- Back plate of a winch housing worn on the back; carries winch, boards, cover and harness.
- Datum: middle of the foot, wearer's face. x across, y up, z outward, mm.
- Outline: (±77, 0), (±79, 100), (±98, 212), (±56, 260), corners rounded.
- Harness lies flat behind: M4 screws at (0, 26), (±8, 84), (±62, 112), (±68, 228), (±20, 242).
- Winch, M4 from behind: (-23.5, 29.5) and (-31, 120.1) at z 5.5; (20.5, 29) and (20.5, 59) at z 10.5.
- Cover: 2.2 wall, 2 inside the outline, ending at z 4.1 on a 2.5 sponge cord. M3 from behind: (±60, 24) at z 48, (±64, 140) at z 44, (±40, 240) at z 32.
- Boards at z 9, 2.9 mm screws: (±47, 141), (±47, 227), (-69, 181.5), (-69, 210.5).
- Nylon washers seal the cover's and winch's screws under their heads: 7 x 0.5 for M3, 9 x 0.8 for M4.
- Belt pulls 475 N at most toward the foot, at z 15 to 18.5.
- IP55. 500 a year.

Twenty-five screw seats at seven heights, plus a seal channel, would be slow to mill. At 500 a year I mould them in one piece, in PA6-GF30 for stiffness under the winch.

The floor is 2.5 mm, with ribs 1.5 wide and 2.5 high. Cover and winch screws come from behind, so each seat is a hollow post with a well, 9 or 9.6 mm wide, that sinks the head below the harness and takes the nylon washer that seals the hole. Walls are 2 to 2.3 mm, and well and post both taper outward, so they draw from the tool. The harness bosses take heat-set inserts in 5.6 mm holes, 7 deep in bosses 9 high. The closed 2 mm end keeps water out.

Round the rim, an outer lip and an inner rib leave a 3 mm channel. The cover's 2.2 wall enters it with 0.2 to 0.6 either side and squeezes the cord from 2.5 to 1.6. A strap eye stands at each lower corner.

CAD program (CadQuery, mm):

```python
"""Base."""

import math
import cadquery as cq

SIDES = (1, -1)  # right, left
CLEAR = {3: 3.4, 4: 4.5}
INSERT_L, INSERT_HOLE = 6, 5.6  # the hole for an M4 heat-set insert of 6.3 over its knurl
SCREW_WELL = {3: 9, 4: 9.6}
PILOT = 2.35  # for 2.9 mm thread-forming screws
POD_H = 260
WALL, DRAFT = 2.2, 1
RIM = [(77, 0, 20), (79, 100, 100), (98, 212, 14), (56, POD_H, 12)]  # right half of an outline: x, y, corner radius
FLOOR = 2.5
LIP, LIP_Z = 1.6, 7
COVER_INSET = LIP + 0.4
EYE_AT, EYE_SIZE, EYE_BAR = (66, 1), (34, 22), 3.5  # strap eyes at the pod's foot
EYE_LEAN = 20
EYE_DEEP = 6.5
PILLARS = [(side * x, y, top) for x, y, top in ((60, 24, 48), (64, 140, 44), (40, 240, 32)) for side in SIDES]  # cover screws
BAR_ENDS = [(20, 242), (68, 228)]  # either side of a shoulder anchor
PANEL_FEET, BAR_SCREWS = [(side * 62, 112) for side in SIDES], [(side * x, y) for x, y in BAR_ENDS for side in SIDES]
PANEL_SCREWS = PANEL_FEET + BAR_SCREWS
SPINE_SCREWS = [(0, 26), (8, 84), (-8, 84)]
RIB = 1.5
BASE_RIBS = [(0, 129, 146, RIB), (0, 172, 160, RIB), (0, 231, 120, RIB), (0, 72, 134, RIB), (-41, 120, RIB, 222), (33, 120, RIB, 222)]  # x, y, length in x and y
DRUM_Y, DRUM_Z = 44, 35.5
MODULE = 0.7
PINION_TEETH = 14
WHEEL_TEETH = 74
CENTRES = MODULE * (PINION_TEETH + WHEEL_TEETH) / 2
MOTOR_X = 2 * CENTRES
FRAME_R = 30
FRAME_FEET = [(-14.5, -23.5), (MOTOR_X + 14.5, -31)]  # M4 holes in the winch's underside, here and in HOUSING_FEET, on the winch's own axes: x up from the drum's axis, z across
HOUSING_FOOT = -25
HOUSING_FEET = [(-15, 20.5), (15, 20.5)]
BOARD_AT = (0, 184)
BOARD_Z = 9
BOARD_HOLES = [(a * 47, b * 43) for a in SIDES for b in SIDES]
SENSOR_AT = (-69, 196)
SENSOR_HOLES = [(0, 14.5), (0, -14.5)]


def tan(degrees):
    return math.tan(math.radians(degrees))


def mirrored(half):
    """The corners of a whole outline, from those of its right half."""
    return [*half, *[(-x, *rest) for x, *rest in reversed(half)]]


def outline(corners, inset=0):
    """A closed wire from corners (x, y, radius), counterclockwise."""
    plan = cq.Face.makeFromWires(cq.Wire.makePolygon([cq.Vector(x, y, 0) for x, y, _ in corners], close=True))
    for x, y, radius in corners:
        corner = min(plan.Vertices(), key=lambda v: math.hypot(v.X - x, v.Y - y))
        plan = plan.fillet2D(radius, [corner])
    wire = plan.outerWire()
    return wire.offset2D(-inset, "arc")[0] if inset else wire


def stack(levels):
    """A solid ruled through (z, wire) levels."""
    return cq.Solid.makeLoft([wire.moved(cq.Location(cq.Vector(0, 0, z))) for z, wire in levels], True)


def oblong(x, y, long, high, radius):
    return outline([(x + a * long / 2, y + b * high / 2, radius) for a, b in ((1, -1), (1, 1), (-1, 1), (-1, -1))])


def post(x, y, d, z, height, draft=DRAFT):
    """A drafted round, d across at z, that narrows over its height (downward, if that is negative)."""
    return cq.Workplane("XY", origin=(x, y, z)).circle(d / 2).extrude(height, taper=draft).val()


def slab(x, y, long, high, z, height, draft=DRAFT, radius=0.5):
    """A drafted block, long by high at z, that narrows over its height."""
    lean = 2 * abs(height) * tan(draft)
    return stack([(z, oblong(x, y, long, high, radius)), (z + height, oblong(x, y, long - lean, high - lean, max(radius - lean / 2, 0.2)))])


def group(solids):
    """Several solids on one workplane."""
    return cq.Workplane("XY").newObject(solids)


DRIVE_PADS = [*[(z, DRUM_Y + x, DRUM_Z - FRAME_R) for x, z in FRAME_FEET], *[(z, DRUM_Y + x, DRUM_Z + HOUSING_FOOT) for x, z in HOUSING_FEET]]
BOARD_BOSSES = [(at[0] + x, at[1] + y) for at, holes in ((BOARD_AT, BOARD_HOLES), (SENSOR_AT, SENSOR_HOLES)) for x, y in holes]


def base_pins():
    """What is cored from the wearer's side: the pillars' and pads' screw wells and the harness inserts' holes."""
    wells = [(x, y, SCREW_WELL[3], top - FLOOR, 3) for x, y, top in PILLARS] + [(x, y, SCREW_WELL[4], top - FLOOR, 4) for x, y, top in DRIVE_PADS]
    return group([
        *[post(x, y, d, 0, deep) for x, y, d, deep, _ in wells],
        *[post(x, y, CLEAR[m], deep, FLOOR, 0) for x, y, _, deep, m in wells],
        *[post(x, y, INSERT_HOLE, 0, INSERT_L + 1, 0) for x, y in PANEL_SCREWS + SPINE_SCREWS],
    ])


def base_solid():
    rim = mirrored(RIM)
    inner = COVER_INSET + WALL + 0.4
    base = group([stack([(0, outline(rim)), (LIP_Z, outline(rim, 0.15))])]).cut(
        group([stack([(FLOOR, outline(rim, LIP + 0.05)), (LIP_Z, outline(rim, LIP - 0.05))])])
    )

    # with the outer lip it forms the channel for the sealing cord
    channel = group([stack([(FLOOR, outline(rim, inner)), (LIP_Z, outline(rim, inner + 0.1))])]).cut(
        group([stack([(FLOOR, outline(rim, inner + RIB)), (LIP_Z, outline(rim, inner + RIB - 0.1))])])
    )
    base = base.union(channel)

    within = group([stack([(0, outline(rim, 0.8)), (LIP_Z, outline(rim, 0.8))])])
    for side in SIDES:
        at = cq.Location(cq.Vector(side * EYE_AT[0], EYE_AT[1], 0), cq.Vector(0, 0, 1), side * EYE_LEAN)
        eye = group([slab(0, 0, *EYE_SIZE, 0, EYE_DEEP, DRAFT, 10).moved(at)])
        hole = group([slab(0, 0, EYE_SIZE[0] - 2 * EYE_BAR, EYE_SIZE[1] - 2 * EYE_BAR, 0, EYE_DEEP, -DRAFT, 6.5).moved(at)])
        base = base.union(eye.cut(hole).cut(within))

    base = base.union(group([slab(*rib, FLOOR, 2.5) for rib in BASE_RIBS]))
    base = base.union(group([
        *[post(x, y, SCREW_WELL[3] + 4, FLOOR, top - FLOOR) for x, y, top in PILLARS],
        *[post(x, y, SCREW_WELL[4] + 4.6, FLOOR, top - FLOOR) for x, y, top in DRIVE_PADS],
        *[post(x, y, 2 * INSERT_HOLE, FLOOR, INSERT_L + 3 - FLOOR) for x, y in PANEL_SCREWS + SPINE_SCREWS],
        *[post(x, y, 6.2, FLOOR, BOARD_Z - FLOOR) for x, y in BOARD_BOSSES],
    ]))
    return base.cut(group([post(x, y, PILOT + 0.05, BOARD_Z, 1.8 - BOARD_Z, 0.5) for x, y in BOARD_BOSSES]))


result = base_solid().cut(base_pins())
```
